When a lineman slams a fuse holder shut with a hook stick, something must stop it before its cap overruns the contact's socket. That is this part's job.

Datum: axis of an M8 bolt, at the underside of the steel arm it passes through. The arm is 26 mm wide and ends 22 mm in front of the bolt.

- The holder carries a blunt ear, 8 mm wide. Closed, its rear face stands 74.5 mm in front of the datum and reaches from 46 to 73 mm below it, with corners rounded by 5 mm.
- The ear must be stopped after 3 to 4 mm of overrun. The socket catches a cap up to 4.2 mm off the socket's centre; the closed cap stands 2.1 mm in front of that centre.
- The holder swings about a pivot 401 mm below the datum. The top of its cap is 16.5 mm below the datum.
- A contact strip slopes down above this space, from 14 mm above the datum at 38 mm in front to 17.5 mm below at 80 mm. These are heights of its middle; it is 2 mm thick. With the holder open it sags 1.4 mm nearer to this part, and it must not be touched.
- The holder wanders 4 mm sideways.
- Push: 200 N. Outdoors. Make 20,000 a year.

A bent strip under the existing bolt does the job with no fastener of its own. It is sheared from 26 x 5 mm mild steel, bent twice and galvanised.

From the bolt it runs forward under the arm, slopes down by 16° and then drops straight. The slope keeps it 4 mm clear of the contact strip with the holder closed, and 2.6 mm clear when the strip sags with the holder open. The upright leg's front face stands 71.5 mm in front of the bolt, so the ear meets it after 3 mm. The cap is 10% farther from the pivot and has then run 3.3 mm, to 1.2 mm behind the socket's centre, within the 4.2 mm that it catches.

The strip is 5 mm thick because a 4 mm one is too springy to hold the ear to 4 mm. The ear touches the leg 51 mm below the arm, and 200 N there would bend a 4 mm strip back by 0.9 mm. On the same path the ear would meet that strip after 3.5 mm and stop at 4.4 mm, 0.4 mm too far. The 5 mm strip gives only 0.9 mm x (4/5)³ = 0.5 mm, so the ear stops at 3 + 0.5 = 3.5 mm. The cap is then 1.7 mm behind the socket's centre and still caught.

The leg ends 67.5 mm below the arm and overlaps most of the ear's height. At 26 mm wide it still meets the 8 mm ear when the holder has wandered 4 mm aside.

With 200 N at the leg's lower end, the strip sees 200 N x 65 mm / 108 mm³ = 120 MPa beside the bolt's washer, below the 235 MPa yield. Inner bend radii of 10 mm are gentle for 5 mm steel.

CAD program (OpenSCAD, mm):

```openscad
// Guide. The origin is on the bolt's axis in the middle of the strip's thickness,
// 2.5 mm below the underside of the arm; x points forward and z up.

$fn = 96;

BOLT_HOLE = 9;
GUIDE_T = 5;  // 4 is too springy to stop the ear in time
GUIDE_W = 26;
GUIDE_R = 10;
GUIDE_PATH = [[-13, 0], [24, 0], [69, -13], [69, -65]];
eps = 0.01;

function heading(a, b) = atan2(b[1] - a[1], b[0] - a[0]);
function left(angle) = [-sin(angle), cos(angle)];

// One edge of the strip: the path with rounded bends, moved to its left by side.
function strip_edge(path, radius, side) =
    let (last = len(path) - 1)
    concat(
        [path[0] + side * left(heading(path[0], path[1]))],
        [for (i = [1 : last - 1])
            let (
                a = heading(path[i - 1], path[i]),
                b = heading(path[i], path[i + 1]),
                turn = b - a,
                r = sign(turn) * radius,
                centre = path[i] + r / cos(turn / 2) * left((a + b) / 2),
                steps = ceil(abs(turn) / 360 * $fn)
            )
            for (k = [0 : steps])
                centre + (side - r) * left(a + turn * k / steps)],
        [path[last] + side * left(heading(path[last - 1], path[last]))]
    );

// A strip along a path in XZ, with this inner radius at its bends.
module bent_strip(path, thickness, radius, width) {
    upper = strip_edge(path, radius + thickness / 2, thickness / 2);
    lower = strip_edge(path, radius + thickness / 2, -thickness / 2);
    rotate([90, 0, 0])
        linear_extrude(height = width, center = true)
            polygon(concat(lower, [for (i = [len(upper) - 1 : -1 : 0]) upper[i]]));
}

difference() {
    bent_strip(GUIDE_PATH, GUIDE_T, GUIDE_R, GUIDE_W);
    cylinder(h = GUIDE_T + 2 * eps, r = BOLT_HOLE / 2, center = true);
}
```
